A floor squeegee hangs behind a cleaning robot on two pairs of parallel links. Between links and squeegee is a small carrier with a plate on each side; design that plate. 600 a year, always wet.

Datum: the lower link pin, rearward and up.

- Link pins: 10 mm shoulder screws with M8 threads, at 0 and 40 up, put in from outside.
- A steel bar, 30 long fore and aft and 20 high, joins the two plates. Its centre is 35 back and 34 up.
- The squeegee rocks sideways about that centre. Its top plate is flat, 17 up, from 20 back. It must stop at 3° each way against your part, whose outer face is 53 from the middle.
- The squeegee's beam begins 64 back.

If the blade snags, 48 below the datum, the robot can pull with 660 N, shared by both plates.

Each plate holds two pins, carries the bar and ends the rocking.

The stop comes from its lower edge. At 53 from the middle, 3° lifts the squeegee's plate by 53 × tan 3° = 2.8, so I set that edge 2.8 above it. No extra stop parts are needed. Ahead of the squeegee's plate the part reaches down as a leg round the lower pin, with 14 of metal about the hole's centre.

A snag puts 330 N on each plate, 82 below the bar: 27 N m. The section between pins and bar is 34.2 × 8, or 1,560 mm³, so 17 MPa. Strength does not ask for 8 mm; the M8 threads do, as they are cut straight into the plate.

It is S235, laser-cut and tumbled. The pin holes are tapped in line after the bar is welded in, so that the links stay parallel. Then the welded carrier is zinc-plated, as bare steel would soon rust in the wet. The rear end stops 56 back, 8 short of the beam.

CAD program (CadQuery, mm):

```python
"""Carrier cheek. The squeegee's top plate meets its lower edge at the end of the squeegee's roll.

Drawn flat, with x to the rear and y up from the robot's origin: the lower link pin lies at (342.2, 102).
"""

import math
import cadquery as cq

THICK = 8
MEDIUM = 6
CHEEK_X = 45  # from the robot's middle to this plate's inner face
LINK = 130
LINK_GAP = 40
SQUEEGEE_LIFT = 54
BLADE_H = 54
BEAM_T = 5
BEAM_Z = SQUEEGEE_LIFT + BLADE_H
BEAM_TOP = BEAM_Z + BEAM_T
YOKE_PIVOT = (215, 75)
CARRIER_PIVOT = (YOKE_PIVOT[0] + math.sqrt(LINK**2 - (SQUEEGEE_LIFT / 2) ** 2), YOKE_PIVOT[1] + SQUEEGEE_LIFT / 2)
ROLL_Y = 377
ROLL_BAR = (30, 20)
BEAM_ROLL = 3
CARRIER_TOP = BEAM_TOP + MEDIUM


def tan(angle):
    return math.tan(math.radians(angle))


def pivots(lower):
    """The two pins at one end of a pair of parallel links."""
    return [lower, (lower[0], lower[1] + LINK_GAP)]


(y, z), back = CARRIER_PIVOT, ROLL_Y + ROLL_BAR[0] / 2 + 6
stop = CARRIER_TOP + (CHEEK_X + THICK) * tan(BEAM_ROLL)
corners = [(y - 14, z - 14, 12), (y + 14, z - 14, 12), (y + 14, stop, 2), (back, stop, 2), (back, z + 54, 8), (y - 14, z + 54, 12)]

cheek = cq.Workplane("XY").polyline([c[:2] for c in corners]).close().extrude(THICK)
for u, v, radius in corners:
    cheek = cheek.edges("|Z").edges(cq.selectors.NearestToPointSelector((u, v, THICK / 2))).fillet(radius)

result = cheek.pushPoints(pivots(CARRIER_PIVOT)).circle(8 / 2).cutBlind(THICK)
```
